- Closes the front of a servo motor, carries its front bearing and bolts it to the machine. 20,000 a year.
- Datum: mounting face and shaft axis; distances run rearward.
- Machine: bore 70 H7, 4 mm deep; four M6 screws on a 90 mm circle, on the diagonals; face 80 mm square.
- Housing: starts at 9 mm, bore 74 mm; four M4 threads on an 82 mm circle, the first 31° above horizontal on the right, seen from the rear.
- Bearing: 47 mm outside, 14 wide, front face at 4.5 mm, outer ring 4.3 mm thick radially. A standard 1.75 mm retaining ring lies behind it.
- Shaft seal: 34 mm outside, 5 wide, ahead of the bearing.
- Winding begins at 24 mm.
- Loads: 510 N across at the bearing, 150 N along the shaft, 7.1 N m.
- Oil mist and dust outside, IP65.

The bearing load should reach the machine by the shortest way, so the bearing starts within the flange and its boss runs back to 22.5 mm, 1.5 mm short of the winding.

The boss, ribs and pockets suit a die casting in A380; only the seats, the two pilots and the two flange faces are turned. The spigot is 69.97 mm across and 3 mm high. The rear pilot, 73.97 mm, has a 2 mm groove whose floor lies 1.2 mm from the housing's bore, which squeezes a 1.5 mm O-ring by 20%.

The bearing's shoulder is relieved to 41 mm diameter, so it touches only the outer ring, and a 49.5 mm groove takes the retaining ring. Eight ribs tie the boss to the pilot wall. Shallow pockets in the spigot bring the web behind them down to about 3.5 mm at its thinnest, nearer the other walls.

The M4 heads sink into 4.5 mm deep notches and stay 0.5 mm below the mounting face.

CAD program (build123d, mm):

```python
"""Front shield."""

import math
from functools import cache
from build123d import *

FRAME = 80
FLANGE_T, FLANGE_R = 9, 7
SPIGOT_D, SPIGOT_H = 70, 3  # the 80 frame's pilot, 70 h7
BOLT_CIRCLE, BOLT_HOLE, BOLT_SINK = 90, 6.5, 8.2  # four M5 or M6 bolts on PCD 90
TIE_R, TIE_ANGLE = 41, 31  # the M4 shield screws
TIE_NOTCH_W, TIE_SEAT = 8.6, 4.5
POCKET_R, POCKET_RIB, POCKET_DEPTH = (19.2, 31.5), 6.4, 2
STOCK, DRAFT_OUT, DRAFT_IN = 0.5, 1.5, 3  # die castings
LEAD_IN, REGISTER_PLAY = 0.5, 0.03
CLEAR = {2.5: 2.9, 3: 3.4, 4: 4.5}
SEAL_D, SEAL_W = 34, 5  # lip seal 20 x 34 x 5
FRONT_BEARING, FRONT_BEARING_Z = (20, 28.6, 47, 14), 4.5  # 6204: bore, inner ring, outside, width
CLIP_GROOVE_D = 49.5
CLIP_GROOVE_W = 1.85
WEB_HOLE, RELIEF_D, RELIEF_DEPTH = 30, 41, 0.5  # the shoulder touches the outer ring only
FRONT_BOSS_D, FRONT_BOSS_END, FRONT_FLOOR = 53.6, 22.5, 2.5
FRONT_BORE, REGISTER_L, REGISTER_WALL = 74, 5, 2.8
RING_GROOVE_W = 2
RING_GROOVE_DEPTH = 1.2
RING_LAND = 1.2
RIB_T, CORE_OUT_D, CORE_OUT_DEPTH = 2.4, 5.8, 6
RELIEF_W, RELIEF_H, RELIEF_DEPTH = 43, 8.4, 0.3  # only the depth is used here: it replaces the 0.5 above, so the shoulder's relief is 0.3 deep
BOTTOM = (Align.CENTER, Align.CENTER, Align.MIN)
CUT = Mode.SUBTRACT


def slope(degrees):
    return math.tan(math.radians(degrees))


def polar(r, degrees):
    return r * math.cos(math.radians(degrees)), r * math.sin(math.radians(degrees))


def around(r, count, start=0):
    return [polar(r, start + k * 360 / count) for k in range(count)]


def outline(corners, plane=Plane.XY):
    """A face through corners (x, y) or (x, y, radius)."""
    area = sum(a[0] * b[1] - a[1] * b[0] for a, b in zip(corners, corners[1:] + corners[:1]))
    with BuildSketch(plane) as face:
        Polygon(*[c[:2] for c in (corners if area > 0 else corners[::-1])], align=None)
        for radius in sorted({c[2] for c in corners if len(c) > 2}):
            spots = [c[:2] for c in corners if c[2:] == (radius,)]
            fillet([v for v in face.vertices() if any(math.dist((v.X, v.Y), p) < 1e-4 for p in spots)], radius)
    return face.sketch


def turned(corners, mode=Mode.ADD):
    """Revolves corners (r, z) or (r, z, radius) about z."""
    revolve(outline(corners, Plane.XZ), Axis.Z, mode=mode)


def ring(inner, outer, z0, z1, mode=Mode.ADD):
    turned([(inner / 2, z0), (outer / 2, z0), (outer / 2, z1), (inner / 2, z1)], mode)


def span(middle, width):
    return middle - width / 2, middle + width / 2


def pins(spots, d, z0, z1, draft=0, mode=Mode.ADD):
    """Pins of diameter d at z0 that narrow toward z1 by the draft."""
    far = d / 2 - abs(z1 - z0) * slope(draft)
    with Locations(*[(x, y, min(z0, z1)) for x, y in spots]):
        if draft:
            Cone(*((d / 2, far) if z1 > z0 else (far, d / 2)), abs(z1 - z0), align=BOTTOM, mode=mode)
        else:
            Cylinder(d / 2, abs(z1 - z0), align=BOTTOM, mode=mode)


def facing(point, way):
    return Location(Plane(point, z_dir=way))


def flipped(z):
    """A sketch plane at z that looks toward -z."""
    return Plane((0, 0, z), x_dir=(1, 0, 0), z_dir=(0, 0, -1))


def register(d, root, end):
    """The outline of a turned pilot from its root to its end, with O-ring groove and lead-in."""
    r, way = (d - REGISTER_PLAY) / 2, math.copysign(1, end - root)
    near, far, floor = root + way * RING_LAND, root + way * (RING_LAND + RING_GROOVE_W), d / 2 - RING_GROOVE_DEPTH
    return [(r, root), (r, near), (floor, near), (floor, far), (r, far), (r, end - way * LEAD_IN), (r - 2 * LEAD_IN, end + way * LEAD_IN)]


def ribs(count, radii, root, top, start=0):
    """Drafted radial ribs between a bearing boss and the wall round it."""
    plane = Plane.XY.offset(root) if top > root else flipped(root)
    with BuildSketch(plane) as feet:
        with PolarLocations(sum(radii) / 2, count, start):
            Rectangle(radii[1] - radii[0], RIB_T + abs(top - root) * slope(DRAFT_IN))
    extrude(feet.sketch, abs(top - root), taper=DRAFT_IN)


TIES = around(TIE_R, 4, TIE_ANGLE)
SWING_R = FRAME * 0.75  # clears the flange's corners


@cache
def front_shield_casting():
    back, end, lean = FLANGE_T + STOCK, FLANGE_T + REGISTER_L, slope(DRAFT_IN)
    seat_r, boss_r, wall_r = FRONT_BEARING[2] / 2 - STOCK * 0.6, FRONT_BOSS_D / 2, FRONT_BORE / 2 - REGISTER_WALL
    seal_r, seal_floor = SEAL_D / 2 - STOCK, SEAL_W - SPIGOT_H + STOCK
    with BuildPart() as shield:
        with BuildSketch(flipped(back)):
            RectangleRounded(FRAME, FRAME, FLANGE_R)
        extrude(amount=back + STOCK, taper=DRAFT_OUT)
        pins([(0, 0)], SPIGOT_D + 2.4 * STOCK, -STOCK, -SPIGOT_H, DRAFT_IN)
        pins([(0, 0)], FRONT_BORE + 2.4 * STOCK, back, end, DRAFT_IN)
        pins([(0, 0)], FRONT_BOSS_D + 2 * (FRONT_BOSS_END - end) * lean, end, FRONT_BOSS_END, DRAFT_IN)
        turned([(boss_r, FRONT_BOSS_END), (boss_r + (FRONT_BOSS_END - FRONT_FLOOR) * lean, FRONT_FLOOR, 1.2),
                (wall_r - (end - FRONT_FLOOR) * lean, FRONT_FLOOR, 1.2), (wall_r + (FRONT_BOSS_END - end) * lean, FRONT_BOSS_END)], CUT)
        ribs(8, (boss_r - 1, wall_r + 1), FRONT_FLOOR - STOCK, back + 1)
        turned([(0, -SPIGOT_H), (seal_r, -SPIGOT_H), (seal_r - SEAL_W * lean, seal_floor - STOCK), (WEB_HOLE / 2 - STOCK, seal_floor - STOCK),
                (WEB_HOLE / 2 - STOCK, FRONT_BEARING_Z + STOCK), (seat_r - (FRONT_BOSS_END - FRONT_BEARING_Z) * slope(2.5), FRONT_BEARING_Z + STOCK),
                (seat_r, FRONT_BOSS_END), (0, FRONT_BOSS_END)], CUT)
        with BuildSketch(Plane.XY.offset(-SPIGOT_H)) as pockets:
            Circle(POCKET_R[1])
            Circle(POCKET_R[0], mode=CUT)
            for angle in (45, -45):
                Rectangle(SPIGOT_D, POCKET_RIB, rotation=angle, mode=CUT)
            fillet(pockets.vertices(), 2.2)
        extrude(amount=POCKET_DEPTH, taper=15, mode=CUT)
        fillet(shield.edges().filter_by_position(Axis.Z, *span(POCKET_DEPTH - SPIGOT_H, 0.01)), 1)
        with BuildSketch(Plane.XY.offset(-STOCK)):
            with PolarLocations(0, 4):
                with Locations((TIES[0][0] + TIE_NOTCH_W / 2, TIES[0][1])):
                    SlotCenterToCenter(TIE_NOTCH_W, TIE_NOTCH_W)
        extrude(amount=TIE_SEAT + STOCK, taper=DRAFT_IN + 1, mode=CUT)
        pins(around(BOLT_CIRCLE / 2, 4, 45), BOLT_HOLE - STOCK, -STOCK, back, DRAFT_IN, CUT)
        pins(around(TIE_R, 4, -TIE_ANGLE), CORE_OUT_D, back, back - CORE_OUT_DEPTH, DRAFT_IN + 1, CUT)
    return shield.part


spigot_r, seal_r, seat_r = (SPIGOT_D - REGISTER_PLAY) / 2, SEAL_D / 2, FRONT_BEARING[2] / 2
seal_floor, clip = SEAL_W - SPIGOT_H + STOCK, FRONT_BEARING_Z + FRONT_BEARING[3]
with BuildPart() as shield:
    add(front_shield_casting())
    turned([(SWING_R, 0), (spigot_r, 0), (spigot_r, LEAD_IN - SPIGOT_H), (spigot_r - 2 * LEAD_IN, -LEAD_IN - SPIGOT_H), (SWING_R, -LEAD_IN - SPIGOT_H)], CUT)
    turned([(SWING_R, FLANGE_T), *register(FRONT_BORE, FLANGE_T, FLANGE_T + REGISTER_L), (SWING_R, FLANGE_T + REGISTER_L + LEAD_IN)], CUT)
    turned([(0, -SPIGOT_H), (seal_r + LEAD_IN, -SPIGOT_H), (seal_r, LEAD_IN - SPIGOT_H), (seal_r, seal_floor), (WEB_HOLE / 2, seal_floor),
            (WEB_HOLE / 2, FRONT_BEARING_Z - RELIEF_DEPTH), (RELIEF_D / 2, FRONT_BEARING_Z - RELIEF_DEPTH), (RELIEF_D / 2, FRONT_BEARING_Z),
            (seat_r, FRONT_BEARING_Z), (seat_r, FRONT_BOSS_END - LEAD_IN), (seat_r + LEAD_IN, FRONT_BOSS_END), (0, FRONT_BOSS_END)], CUT)
    ring(0, CLIP_GROOVE_D, clip, clip + CLIP_GROOVE_W, CUT)
    with Locations(*[facing((x, y, 0), (0, 0, -1)) for x, y in around(BOLT_CIRCLE / 2, 4, 45)]):
        CounterSinkHole(BOLT_HOLE / 2, BOLT_SINK / 2, FLANGE_T, 90)
    pins(TIES, CLEAR[4], TIE_SEAT, FLANGE_T, mode=CUT)

result = shield.part
```
